The lid of our tabletop chest of drawers closes the case, shows more than any other surface, and must bear 5 kg set down in the middle. It never opens.

Measure from the front plane of the case and from the level of the uppermost board, which it rests on. The two case sides are 9 mm thick and 150 deep, with outer faces 223 apart, and stand 4 above that level. So does the back, 5 thick, at 145 to 150. The sides swell from front to back, but the boards between them keep their length.

A moulding 8 thick and 17 high runs round the front and both ends, with its lower edge on the datum level. It must hide the joint with the sides. At each end two nails, 1.4 × 25, come through it at 15 and 140 back, 8.5 up. Room air varies from 30 to 70 % humidity, and the shop's boards are up to 200 wide. 150 a year.

Movement settles the grain. Run from side to side, it lets the 150 mm depth swell with the case sides. Run from front to back, the 223 mm width would move about 3 mm against boards that don't. One mahogany board is wide enough; it is sawn and routed.

The underside is rebated 4 mm over the sides and the back, which leaves a raised field 204.8 × 144.8. That drops between them with 0.1 mm each side and locates the top without measuring. The joint then lies 4 mm up, behind the moulding.

At 18 mm thick, the top stands 1 mm above the moulding, with a 1 mm radius on its upper edges. The shallow rebate leaves nearly 4 mm of wood under the nails. Strength is no issue: 50 × 205 / 4 / (145 × 18² / 6) = 0.3 MPa. Pilots of 1.1 mm, 10 deep, keep the nails from splitting the ends.

CAD program (CadQuery, mm):

```python
"""Top."""

import cadquery as cq

HEIGHT, WIDTH, DEPTH = 254, 223, 150  # without the mouldings
SIDE_T = 9
RAIL_T = 10  # the boards behind the rails are as thick
BOTTOM_RAIL_H = 42
OPENINGS = (68, 52, 44)  # heights, from the bottom up
TOP_STEP = 1  # the top stands proud of its moulding, with an edge of this radius
TOP_REBATE = 4  # the sides and the back run up into the top
BACK_T = 5
FIT = 0.2  # play in housings and grooves
INSIDE_W = WIDTH - 2 * SIDE_T
INSIDE_D = DEPTH - BACK_T
LEVELS = [BOTTOM_RAIL_H + sum(OPENINGS[:k]) + k * RAIL_T for k in range(4)]  # upper faces of the boards
CASE_H = LEVELS[-1]
TOP_T = HEIGHT - CASE_H
NOSE_H = 17
NOSE_Z = HEIGHT - TOP_STEP - NOSE_H / 2
NAIL_PILOT = 1.1
END_PILOT_L = 10  # in the ends of the rails and the top
NOSE_NAILS = (15, 140)
RIGHT, LEFT = -1, 1  # along y, seen from the front
ACROSS = (False, True, False)

top = (
    cq.Workplane("XY", origin=(0, 0, TOP_REBATE))
    .box(DEPTH, WIDTH, TOP_T - TOP_REBATE, centered=ACROSS)
    .faces(">Z")
    .edges()
    .fillet(TOP_STEP)
)
top = top.union(
    cq.Workplane("XY").box(INSIDE_D - FIT, INSIDE_W - FIT, TOP_REBATE, centered=ACROSS)  # between the rebates
)
for hand in (RIGHT, LEFT):
    top = top.cut(
        cq.Workplane("XZ", origin=(0, hand * WIDTH / 2, 0))
        .pushPoints([(x, NOSE_Z - CASE_H) for x in NOSE_NAILS])
        .circle(NAIL_PILOT / 2)
        .extrude(hand * END_PILOT_L)
    )

result = top
```
